Where a pump head rises through the case, the opening round it must be closed, and drips must be kept off the mains parts below. Datum: the cover's top surface at the head's middle, x toward the case end.
- Opening: 67 mm wide in a 2 mm sheet (the top of a painted aluminium extrusion), from x = -33.5 to the open end at x = 68, inner corners R3.
- Crank housing: 62.6 mm wide and 62 mm long, rising to z = 3 through the opening.
- Head: 58 mm square, placed on the housing afterwards from above.
- End cap beyond x = 68: a ledge 40 mm wide supports the part at z = -5.5, as far as x = 72.5. The cap drains near y = ±33.
- Fitted by sliding along x into the bare cover, without screws. The cover then goes down over the crank housing.
- Flame-retardant; wiped with water or ethanol.
- Two per pump, 10,000 a year.

Sliding in from the end lets the opening's own edges hold the part, so no screws are needed. I mould it in PC-ABS V0.

A flat panel 66.6 mm wide and 2 mm thick fills the opening flush, with 0.2 mm each side. At its inner end a hook, 20 mm wide and 3 mm long, grips under the sheet with 0.4 mm play. The rims of the gutter grip along the sides. The extruded sheet can be about 0.15 mm over its thickness, paint on both faces adds about 0.12 mm and the moulding can be about 0.1 mm tight, 0.37 mm in all. With only 0.05 mm play the hook could be 0.32 mm too tight and jam before the part is home. The skirt's foot rests on the cover and the cap's ledge holds the outer end up, so the panel stays flush.

Round the head a skirt narrows from 74 to 60.2 mm and rises 7.8 mm. It overlaps the head's side by 4.8 mm and clears it by about 0.3 mm, so splashes run off outward.

The skirt also covers the panel's seams beside the head. Water can still pass the seams further out, so a gutter with 1.3 mm walls runs below them from x = 38.5. It reaches 5.5 mm below the cover's top and opens at its two outer corners above the cap's drains.

One gap is left between them on each side: the skirt ends at x = 37 and the gutter's channel starts at x = 39.8, so 2.8 mm of open seam would drip into the case. A gutter that began under the skirt would need side slides in the mould. Instead, I have this stretch sealed with neutral alkoxy silicone, from the skirt's foot to x = 41, once the part is in the cover. To take the part out again, both beads must be cut.

The shape draws vertically, except for the hook, which needs one slide.

The model, in CadQuery:

```python
"""Head surround. Origin on the cover's top at the middle of the head, +x toward the end cap.
What seeps through the panel's seams runs along the gutter to its two open corners, beside the mains parts, and out of the cap's drains.
Silicone seals the seams from the skirt's foot to x = 41, past the start of the gutter's channel."""

import math

import cadquery as cq

CASE_L = 256
WALL = 2
SLOT_W, SLOT_R = 67, 3  # the cover's slots for the head surrounds
SKIRT = [(0, 74), (3.3, 69), (4.3, 68.8), (7.8, 60.2)]  # height above the cover, width
GUTTER_X, GUTTER_W, GUTTER_H, GUTTER_T, GUTTER_END = 38.5, 4.5, 5.5, 1.3, 4.5  # under the seams of a surround's panel
HOOK_W, HOOK_L, HOOK_T, LIP_PLAY = 20, 3, 1.8, 0.4  # the hook and the gutter's lips grip under the cover, with play for a thick sheet and its paint
HEAD_X = 60
HEAD = 58
PANEL_HALF, PANEL_END = SLOT_W / 2 - 0.2, CASE_L / 2 - HEAD_X - 0.3  # a surround's flat panel, from the middle of its head
BOX_W = 62.6


def square_loft(sections, radius):
    """Straight walls through rounded squares, each given by its height and width."""
    squares = [
        cq.Sketch().rect(w, w).vertices().fillet(radius).moved(cq.Location(cq.Vector(0, 0, z)))
        for z, w in sections
    ]
    return cq.Workplane("XY").placeSketch(*squares).loft(ruled=True)


def flared(points, z, height):
    """A prism from the outline at z that widens by 1 degree all round."""
    outline = cq.Wire.makePolygon([cq.Vector(x, y, z) for x, y in points], close=True)
    wide = outline.offset2D(abs(height) * math.tan(math.radians(1)), "intersection")[0]
    wide = wide.moved(cq.Location(cq.Vector(0, 0, height)))
    return cq.Workplane(obj=cq.Solid.makeLoft([outline, wide], True))


def surround_room():
    """The hollow under the skirt, up to the opening for the head."""
    return square_loft(
        [(-WALL, BOX_W + 1.2), (3.3, BOX_W + 1), (5.8, HEAD + 0.7), (SKIRT[-1][0], HEAD + 0.6)], 1
    )


def under_panel():
    """The hollow that the gutter runs round."""
    length = PANEL_END - 1.5
    return (
        cq.Workplane("XY", origin=(length / 2, 0, -GUTTER_H))
        .rect(length, 2 * PANEL_HALF - 3)
        .extrude(GUTTER_H - WALL, taper=1)
    )


half, end, lip = PANEL_HALF, PANEL_END, -WALL - LIP_PLAY
nose = CASE_L / 2 - HEAD_X + GUTTER_END

# its end reaches into the cap
gutter = (
    cq.Workplane("XY", origin=(0, 0, -GUTTER_H))
    .polyline([(end - 1, -half), (nose - 2.5, -half), (nose, -24), (nose, 24), (nose - 2.5, half), (end - 1, half)])
    .close()
    .extrude(GUTTER_H - WALL - 0.5, taper=1)
)
gutter = gutter.union(
    cq.Workplane("XY", origin=((GUTTER_X + end) / 2, 0, -GUTTER_H))
    .rect(end - GUTTER_X, 2 * (half + GUTTER_W))
    .extrude(GUTTER_H + lip, taper=1)
)
start, side, front = GUTTER_X + GUTTER_T, half + GUTTER_W - GUTTER_T, nose - GUTTER_T
channel = [
    (start, -side),
    (front - 2.5, -side),
    (front - 2.5, -half),
    (front, -24),
    (front, 24),
    (front - 2.5, half),
    (front - 2.5, side),
    (start, side),
]
gutter = gutter.cut(flared(channel, GUTTER_T - GUTTER_H, GUTTER_H))
# its inner wall hangs from the panel's edge, and fills the lips' play over the end wall, which would be an undercut
inner = [(GUTTER_X + 0.1, -half), (end, -half), (end, half), (GUTTER_X + 0.1, half)]
gutter = gutter.union(flared(inner, -WALL, WALL + GUTTER_T / 2 - GUTTER_H)).cut(under_panel())

panel = (
    cq.Workplane("XY")
    .center((end - half) / 2, 0)
    .rect(end + half, 2 * half)
    .extrude(-WALL)
    .edges("|Z and <X")
    .fillet(SLOT_R)
)

# hook under the root of the cover's slot
hook = (
    cq.Workplane("XZ")
    .polyline([
        (1.4 - half, -WALL),
        (-half, -WALL),
        (-half, lip),
        (-half - HOOK_L, lip - 0.3),
        (-half - HOOK_L, -WALL - HOOK_T),
        (1.4 - half, -WALL - HOOK_T),
    ])
    .close()
    .extrude(HOOK_W / 2, both=True)
)

surround = square_loft(SKIRT, 2).union(panel).union(gutter).union(hook).cut(surround_room())

result = surround
```
